- Hangs a forward camera with two lamps beneath the nose of a spraying drone; 250 a year.
- Datum: the deck's underside, directly above the camera's tilt axis, x toward the nose.
- Deck: M4 screws at x = 12, y = ±30. A hose grommet of 20 mm diameter sticks out at x = −14, y = 0, and must stay clear.
- Camera: 96 mm wide, 85 g, one M4 thread in each end on its tilt axis, 64.5 mm below the deck. It looks down by 20°, and the user may want to change that.
- Vibration from the rotors, spray, brushes with tall crops.

The camera is held by its two ends, so the natural shape is a U: a top plate and two legs 96 mm apart inside. At 250 a year that is one laser blank and two bends. I use 5052 because it bends without cracking, and 2 mm because 85 g asks little; stiffness against vibration matters more.

The plate and the tops of the legs are 40 mm wide. After 20 mm the legs taper toward the single screw, which removes metal where the bending is least.

One screw an end lets the user loosen both, tilt the camera and tighten again.

The grommet falls inside the plate, so a 28 mm wide notch is cut from the rear edge to x = 4. It clears the rubber by 4 mm at the sides, and a 16 mm strip in front still joins the two halves, in line with the deck screws.

CAD program (OpenSCAD, mm):

```openscad
// Camera bracket. Hangs from z = 0, with the camera's axis at x = 0.

$fn = 96;
eps = 0.01;

CLEAR = 4.5;  // hole for an M4 screw to pass
DECK_T = 1.5;
RAIL_H = 44;
DECK_OUT = RAIL_H / 2 + DECK_T;
CAMERA_AT = [386, -88];
CAMERA_W = 96;
CAMERA_SCREWS = [[398, 30], [398, -30]];
BRACKET_T = 2;
BRACKET_W = 40;
BRACKET_NECK = 20;
BRACKET_TIP = 9;

BRACKET_DROP = -CAMERA_AT[1] - DECK_OUT;

w = CAMERA_W / 2;
t = BRACKET_T;

// A rectangle centred on at, its corners rounded by r.
module oblong(w, h, r, at = [0, 0]) {
    translate(at)
        offset(r)
            square([w - 2 * r, h - 2 * r], center = true);
}

// Clears the nose hose's grommet.
module bracket_notch() {
    oblong(40, 28, 6, at = [-16, 0]);
}

// The bent strip, open at the bottom.
module channel() {
    rotate([90, 0, 90])
        linear_extrude(BRACKET_W, center = true)
            difference() {
                oblong(2 * (w + t), 200, 2 * t, [0, -100]);
                oblong(2 * w, 200, t, [0, -100 - t]);
            }
}

// The outline seen along y, tapering to the tip.
module side_outline() {
    side = [
        [BRACKET_W / 2, 0],
        [BRACKET_W / 2, -BRACKET_NECK],
        [BRACKET_TIP, -BRACKET_DROP - BRACKET_TIP]
    ];
    polygon(concat(side, [for (i = [2:-1:0]) [-side[i][0], side[i][1]]]));
}

difference() {
    intersection() {
        channel();
        rotate([90, 0, 0])
            linear_extrude(120, center = true)
                side_outline();
    }

    translate([0, 0, -BRACKET_DROP])
        rotate([90, 0, 0])
            cylinder(d = CLEAR, h = 120, center = true);

    for (s = CAMERA_SCREWS)
        translate([s[0] - CAMERA_AT[0], s[1], -t - eps])
            cylinder(d = CLEAR, h = t + 2 * eps);

    translate([0, 0, -t - eps])
        linear_extrude(t + 2 * eps)
            bracket_notch();
}
```
